A circuit board rides on a robot's forearm in a box through which users must see its fuses. Design the long side wall; the box has two.

The back plate is 185 × 125 mm and 4 thick, and the wall stands upright along its long edge. The lid rests on pillars 40 mm above the back plate. End plates fit between the two walls, with their outer faces 183 mm apart.

From the back plate's centre and inner face, an 11 mm lead leaves one side 64.5 mm along and 24 mm up, in a rubber grommet for a 16 mm hole. The other side has no lead. The box may be open to the air, and loads are no more than a tug on the lead. 800 a year.

Users have to see in, and the wall must be joined to its neighbours. Clear acrylic does both: solvent cement joins it without screws. It is laser-cut from 4 mm sheet, which gives a square edge wide enough for the joint. The laser leaves stress in that edge, and solvent can craze it, so the wall is annealed at about 80 °C before it is joined.

The wall is 183 mm long, flush with the outer faces of the end plates, and 40 mm high, so that the lid meets it as it lands on the pillars.

The 16 mm hole sits 64.5 mm from the middle and 4 mm above mid-height. That leaves 8 mm of acrylic above it and about 19 to the end, so a tug on the lead does not act on a thin strip. Both walls have the hole. On the side without a lead it stays open, which this box allows, and the shop cuts and stocks one piece.

The model, in build123d:

```python
"""Clear side, drawn flat about its centre: x runs along the wall, y up it and z through it. y = 0 is 20 above the back plate's inner face."""

from types import SimpleNamespace as Sizes
from build123d import *

CENTRE = [(0, 0)]


def corners(x, y, about=(0, 0)):
    return [(about[0] + i * x, about[1] + j * y) for i, j in ((1, 1), (-1, 1), (-1, -1), (1, -1))]


CLEAR_BOX = Sizes(l=185, w=125, h=40, t=4, x=355, z=171, posts=corners(83, 53))  # x and z place the box on the forearm and do not shape this wall
UP = (Align.CENTER, Align.CENTER, Align.MIN)


def boss(plane, d, z0, z1, spots=CENTRE, mode=Mode.ADD, d1=None):
    """Round bosses on a seat, from z0 to z1."""
    with Locations(plane):
        with Locations(*[(x, y, z0) for x, y in spots]):
            if d1:
                Cone(d / 2, d1 / 2, z1 - z0, align=UP, mode=mode)
            else:
                Cylinder(d / 2, z1 - z0, align=UP, mode=mode)


def bore(plane, d, depth, spots=CENTRE, top=0, lead=0):
    """Holes down from a seat, with a lead-in if they take a fit."""
    boss(plane, d, top - depth, top, spots, Mode.SUBTRACT)
    if lead:
        boss(plane, d, top - lead, top, spots, Mode.SUBTRACT, d + 2 * lead)


def sheet(outline, t, *holes):
    """A flat piece with holes (d, spots)."""
    with BuildPart() as flat_piece:
        extrude(outline, t, (0, 0, 1))
        for d, spots in holes:
            bore(Plane.XY, d, t, spots, top=t)
    return flat_piece.part


LEAD_HOLE = (CLEAR_BOX.l / 2 - 28, 4)
RIBBON = Sizes(slot=82, t=18, lead=16, up=6)

result = sheet(Face.make_rect(CLEAR_BOX.l - 2, CLEAR_BOX.h), CLEAR_BOX.t, (RIBBON.lead, [LEAD_HOLE]))
```
